This bar carries one arm of a worn lifting frame and lets the shoulder blade move.

- Datum: an upright 8 mm pin. It turns in flanged bushes whose faces are 50.3 mm apart, and must be fast in the bar.
- 70 mm outward lies a fore-and-aft axle: a 14 mm pin in two bushes of 16 mm outside diameter. The next bar's axle is 36 mm further out. The two bars mesh by module 2 teeth, 18 to the full circle.
- A 6 mm stop pin stands 17.6 mm inward of that axle and 9.5 mm below it.
- Behind the upright pin, 9.8 mm from its axis, is the front face of a fixed plate, which ends 26.5 mm outward of the pin. The bar must stop against it after turning 8° back and 12° forward.
- Load: 200 N down, up to 170 mm outward and 70 mm ahead of the upright pin.

Used indoors. Four a year, the same piece left and right.

The load gives 200 N × 0.17 m = 34 N m at the upright pin, so the bar is deepest there: 50 mm, which just fills the space between the bushes with 0.15 mm to spare at each end. It narrows to 26 mm toward the toothed end. At that neck the bending stress is about 28 N m / 1,350 mm³ = 21 MPa, and the twist of 200 N × 0.07 m = 14 N m adds about 15 MPa of shear.

I cut it from 12 mm 6061-T6 plate by wire erosion, teeth included. A laser's cut in plate this thick is rough and can stray by more than 0.15 mm. That is too much for the top and bottom edges at the upright pin, which run on the bushes' flanges, and for the teeth: the two bars share 0.3 mm of backlash, which leaves each flank 0.075 mm. The thickness gives the two axle bushes their spacing and leaves 2 mm on each side of the 8 mm pin, which runs edgeways through the plate. Bores are reamed in a jig, the pin's hole 0.02 mm under size to grip it.

The stops need no extra piece. Turned back, the bar's rear face meets the fixed plate's edge. Turned forward, a heel 18.8 mm beyond the pin meets the plate's face at 12°. A small boss surrounds the stop pin's hole.

CAD program (build123d, mm):

```python
"""Blade bar. The origin is on the fore-and-aft axle; z points inward, to the upright pin at z = 70, and x down."""

import math
from functools import cache
from build123d import *

BLADE_RANGE = (-8, 12)
SIDE_RANGE = (12, 102)
BLADE_Y = 96
BLADE_L = 70
BAR_W = 26
HEAVY_T = 12
MODULE, TEETH, CUT_TEETH, BACKLASH = 2, 18, 9, 0.3
AXLES, TWIN_TRAVEL, CHEEK_TAIL = MODULE * TEETH, 90, 14
PIN_BRIM = 4.5
BUSH_WALL = 1
FLANGE_T = 1
FLOAT = 0.15
LEAD_IN = 0.4
SHIM_T = 0.5
STOP_R = 20
STOP_BOSS_R = 6
DOWEL_PRESS = 0.02


class Twin:
    """The sizes of one build of the joint"""

    def __init__(self, prefix, bar_t, cheek_w, cheek_t, pin_d, thread, thread_l, bush_l, stop_d, stop_l, post_l, shim_t=0):
        self.prefix, self.bar_t, self.cheek_w, self.cheek_t = prefix, bar_t, cheek_w, cheek_t
        self.pin_d, self.thread, self.thread_l, self.bush_l, self.stop_l, self.post_l = pin_d, thread, thread_l, bush_l, stop_l, post_l
        self.bore, self.cheek_hole, self.clock_r = pin_d + 2 * BUSH_WALL, thread + 0.1, (pin_d + PIN_BRIM) / 2
        self.stop_d, self.stop_hole, self.shim_t = stop_d, stop_d - DOWEL_PRESS, shim_t
        self.cheek_y, self.pot_y = bar_t / 2 + FLANGE_T + FLOAT + shim_t, bar_t / 2 + post_l
        self.face_y, self.sweep = self.cheek_y + cheek_t, CHEEK_TAIL + cheek_w / 2 + 1.5

    def named(self, piece):
        return (self.prefix + piece).capitalize()


HEAVY = Twin("Heavy ", HEAVY_T, cheek_w=32, cheek_t=6, pin_d=14, thread=8, thread_l=13, bush_l=6, stop_d=6, stop_l=26, post_l=21, shim_t=SHIM_T)
BACK_X = 94
SPINE_BAR_Y = 110
SPINE_BAR_W = 25
BLADE_ROOT_H = 50
BLADE_ROOT_L = 16
BLADE_PIN_D = 8
SPINE_HALF = SPINE_BAR_Y + SPINE_BAR_W / 2
BLADE_BACK, BLADE_FORTH = [math.radians(abs(end)) for end in BLADE_RANGE]
BLADE_X = BACK_X - (HEAVY_T / 2 + (SPINE_HALF - BLADE_Y) * math.sin(BLADE_BACK)) / math.cos(BLADE_BACK)
BLADE_HEEL = (BACK_X - BLADE_X - HEAVY_T / 2 * math.cos(BLADE_FORTH)) / math.sin(BLADE_FORTH)


def polar(r, angle):
    return r * math.cos(math.radians(angle)), r * math.sin(math.radians(angle))


def outline_of(points, r):
    with BuildSketch() as outline:
        Polygon(*points, align=None)
        fillet(outline.vertices(), r)
    face = outline.sketch.face()
    return face if face.normal_at().Z > 0 else -face


def strip(a, b, width):
    with BuildSketch() as outline:
        SlotCenterPoint(((a[0] + b[0]) / 2, (a[1] + b[1]) / 2), b, width)
    return outline.sketch


def holes(plane, d, *spots, reach=None):
    """Holes square to plane; reach limits them to so far on either side of it."""
    with Locations(plane), Locations(*spots):
        Hole(d / 2, reach)


def mouths(plane, d, *spots, wide=LEAD_IN):
    """Lead-in chamfers on holes in the face that plane lies on."""
    with Locations(plane), Locations(*spots):
        Cone(d / 2 - wide, d / 2 + wide, 2 * wide, align=HANGING, mode=Mode.SUBTRACT)


def bores(t, d, *spots, middle=Plane.XZ):
    """Reamed holes for a press fit through a plate t thick, with a lead-in on both sides."""
    holes(middle, d, *spots, reach=t)
    mouths(middle.offset(t / 2), d, *spots)
    mouths(middle.reverse().offset(t / 2), d, *[(x, -y) for x, y in spots])


def stop_at(first_bend):
    """Where the stop pin sits in the lower bar of a twin joint whose travel begins at first_bend."""
    return polar(STOP_R, -90 - first_bend / 2 - TWIN_TRAVEL / 4)


def facing(stop, axle_z=0):
    """The upper bar's stop pin. Both axles reach their stops together, so that the teeth don't bear the blow."""
    return stop[0], axle_z - stop[1]


def boss(at, r=STOP_BOSS_R):
    return strip((0, at[1]), at, 2 * r)


SIDE_STOP = stop_at(-SIDE_RANGE[1])


@cache
def toothed_end(way):
    """Involute sector that points up (90) or down (-90); a quarter pitch off centre, so that any two ends mesh."""
    pitch_r, pressure = AXLES / 2, math.radians(20)
    base_r, root_r, tip_r = pitch_r * math.cos(pressure), pitch_r - 1.25 * MODULE, pitch_r + MODULE

    def half(r):
        roll = math.acos(min(base_r / r, 1))
        return math.degrees((math.pi * MODULE - BACKLASH) / 4 / pitch_r + math.tan(pressure) - pressure - math.tan(roll) + roll)

    with BuildSketch() as tooth:
        with BuildLine():
            for side in (1, -1):
                Line(polar(root_r - 1, side * half(base_r)), polar(base_r, side * half(base_r)))
                ThreePointArc(*[polar(r, side * half(r)) for r in (base_r, pitch_r, tip_r)])
            for r in (root_r - 1, tip_r):
                Line(polar(r, half(r)), polar(r, -half(r)))
        make_face()
    pitch = 360 / TEETH
    with BuildSketch() as end:
        Circle(root_r)
        with PolarLocations(0, CUT_TEETH, way + pitch / 4 - pitch * (CUT_TEETH - 1) / 2, pitch * CUT_TEETH):
            add(tooth.sketch)
    return end.sketch


def plate(outline, t, mode=Mode.ADD):
    """Extrudes an outline that lies in the link's own plane, evenly to both sides."""
    extrude(Plane.XZ * outline, amount=t / 2, both=True, mode=mode)


HANGING = (Align.CENTER, Align.CENTER, Align.MAX)


def rounded(vector):
    return [round(v, 9) for v in vector]


def thread(d, start, end, male=False, pitch=None):
    return {"male": male, "d": d, "pitch": pitch or {3: 0.5, 4: 0.7, 5: 0.8, 6: 1, 10: 1.5}[d], "from": rounded(start), "to": rounded(end)}


root, neck, z = BLADE_ROOT_H / 2, BAR_W / 2, BLADE_L - BLADE_ROOT_L
edge = [(neck, -4), (neck, z - (root - neck)), (root, z), (root, BLADE_L + BLADE_HEEL)]
with BuildPart() as part:
    plate(outline_of(edge + [(-x, y) for x, y in edge[::-1]], 3) + toothed_end(-90) + boss(facing(SIDE_STOP)), HEAVY_T)
    bores(HEAVY_T, HEAVY.bore, (0, 0))
    holes(Plane.XZ, HEAVY.stop_hole, facing(SIDE_STOP))
    bores(BLADE_ROOT_H, BLADE_PIN_D - DOWEL_PRESS, (0, BLADE_L), middle=Plane.YZ)

result = part.part
```
